This is the hull-side half of a rover's track gearbox, 60 a year, for left and right drives. It seats the motor and the axle's inner bearing, and bolts flat to the hull.

Datum: axle axis, x forward, y up or down. The bearing is 15 x 32 x 9 and carries up to 1,300 N. The motor axis is at (50.625, 0): 28 mm pilot, flange level with the hull face, M4 threads on a 40 mm circle. The gear covers the rearmost thread. Its inner face runs 13 mm from the hull, and end float is set between gear and bearing.

The cover's four M5 through screws to the hull are at (-41, ±24) and (78, ±22). Two more M5 screws hold the cover to this part at (8, ±47), with 4 mm dowels at (-48, 0) and (80, 0). The motor must come off with the gearbox shut. Stay within 76 mm of the axis in height and 104 mm forward. Grease inside, mud outside.

Bearing and motor positions set how the gears mesh, so both seats are milled in one piece of 6061-T6, in one clamping. At 60 a year a casting tool wouldn't pay.

The plate is 12 mm thick, leaving 1 mm to the gear for a shim. The bearing seat is 9 mm deep and 31.98 mm across for a light press fit. Behind it a 26 mm relief goes 1 mm deeper, so the inner ring turns free, and 2 mm of metal still closes the case toward the hull.

The 28 mm motor seat goes right through, so the motor can leave with its pinion on. Three 4.5 mm holes take the motor screws from the cover side; the fourth thread stays unused, as the gear hides it.

The two cover screws get M5 threads through the full 12 mm. The dowels are pressed in here. The outline wraps a 55 mm radius round the axle and 8 mm round the front screws. Everything is symmetrical about the line of centres, so one plate serves both sides.

The model, in FreeCAD:

```python
"""Gearbox plate."""

import math
import FreeCAD as App
import Part
from FreeCAD import Vector

CLEAR = {3: 3.4, 4: 4.5, 5: 5.5, 6: 6.6}
LEAD_IN = 0.4
TIGHT = 0.02
MODULE = 1.25
GEAR_TEETH = 62
PINION_TEETH = 19
CENTRES = MODULE * (GEAR_TEETH + PINION_TEETH) / 2
BEARING_D = 32
BEARING_W = 9
BEARING_RELIEF = 26
SEAT_D = BEARING_D - TIGHT
PLATE_T = 12
CASE_R = 55
CASE_CORNER = 8
MOUNTS = [(-41, 24), (-41, -24), (78, -22), (78, 22)]
CASE_OUTLINE = [((0, 0), CASE_R), (MOUNTS[2], CASE_CORNER), (MOUNTS[3], CASE_CORNER)]
CASE_SCREWS, DOWELS = [(8, 47), (8, -47)], [(-48, 0), (80, 0)]
DOWEL_D = 4
MOTOR_PILOT = 28
MOTOR_BOLT_R = 20
MOTOR_THREADS = [(0, MOTOR_BOLT_R), (MOTOR_BOLT_R, 0), (0, -MOTOR_BOLT_R), (-MOTOR_BOLT_R, 0)]
MOTOR_SCREWS = [(CENTRES + x, y) for x, y in MOTOR_THREADS[:3]]  # through cover and plate, so the motor comes off a shut case; the fourth thread lies under the gear


def band_face(circles):
    """The face inside a band laid round circles, which are given counterclockwise."""
    def touch(a, b):
        dx, dy = b[0][0] - a[0][0], b[0][1] - a[0][1]
        return math.atan2(dy, dx) - math.acos((a[1] - b[1]) / math.hypot(dx, dy))

    def point(circle, angle):
        (x, y), r = circle
        return Vector(x + r * math.cos(angle), y + r * math.sin(angle), 0)

    following = circles[1:] + circles[:1]
    angles = [touch(a, b) for a, b in zip(circles, following)]
    edges = []
    for a, b, angle, onward in zip(circles, following, angles, angles[1:] + angles[:1]):
        start, end = point(a, angle), point(b, angle)
        middle = angle + (onward - angle) % (2 * math.pi) / 2
        edges.append(Part.LineSegment(start, end).toShape())
        edges.append(Part.Arc(end, point(b, middle), point(b, onward)).toShape())
    return Part.Face(Part.Wire(edges))


def hole(x, y, diameter, depth=PLATE_T):
    """A bore down from the top of the plate."""
    return Part.makeCylinder(diameter / 2, depth, Vector(x, y, PLATE_T - depth))


holes = [
    hole(0, 0, SEAT_D, BEARING_W),  # seat for bearing 6002
    hole(0, 0, BEARING_RELIEF, BEARING_W + 1),
    hole(CENTRES, 0, MOTOR_PILOT),
]
holes += [hole(x, y, CLEAR[4]) for x, y in MOTOR_SCREWS]
holes += [hole(x, y, CLEAR[5]) for x, y in MOUNTS]
holes += [hole(x, y, 5) for x, y in CASE_SCREWS]
holes += [hole(x, y, DOWEL_D - TIGHT) for x, y in DOWELS]
holes.append(Part.makeCone(SEAT_D / 2, SEAT_D / 2 + LEAD_IN, LEAD_IN, Vector(0, 0, PLATE_T - LEAD_IN)))

plate = band_face(CASE_OUTLINE).extrude(Vector(0, 0, PLATE_T))
for tool in holes:
    plate = plate.cut(tool)

result = plate.removeSplitter()
Part.show(result)
```
